A moulded cover protects cables where they enter an upright steel plate on a kitchen machine. The plate is hosed down, so the joint under the cover's rim needs a seal.

- Rim: a flat-sided oval with half-round ends, 159 x 56 mm outside, 2 mm wide.
- The cover's two screw wells stand on the plate and hold the rim 1.4 mm off it. They are 14 mm in diameter, on the long centre line, 65.5 mm each side of the middle.
- The seal must stay clear of the wells, and stay on the plate when the cover is taken off for service.
- Only two screws press the cover down, so the seal must be soft.
- Hot water, detergent, some grease.
- One per machine, 400 machines a year.

Two screws can't press a hard gasket evenly along a rim this long, so I use soft closed-cell foam. It is 2 mm thick and the wells hold the gap at 1.4 mm, which squeezes it by 30 % however hard the screws are tightened.

The ring follows the middle of the rim and is 4 mm wide, 161 x 58 mm outside and 153 x 50 mm inside. The 2 mm rim therefore has 1 mm of foam to spare on each side, which covers a slightly crooked placing. At the ends, 4 mm stay free between foam and screw well.

Adhesive on one face keeps the ring on the plate. The outline is flat and simple, so a steel-rule die cuts it from strip in one stroke, with no joint in the ring where water could enter.

CAD program (CadQuery, mm):

```python
"""Cover gasket."""

import cadquery as cq

COVER_W = 56
COVER_WALL = 2
COVER_SCREW_ZS = (26, -105)
COVER_L = COVER_SCREW_ZS[0] - COVER_SCREW_ZS[1] + 28
GASKET_W = 4
GASKET_T = 2
GASKET_EDGES = [(COVER_W - COVER_WALL + s * GASKET_W, COVER_L - COVER_WALL + s * GASKET_W) for s in (1, -1)]

outer, inner = (
    cq.Workplane("XY").slot2D(l, w, 90).extrude(GASKET_T)
    for w, l in GASKET_EDGES
)
gasket = outer.cut(inner)

result = gasket
```
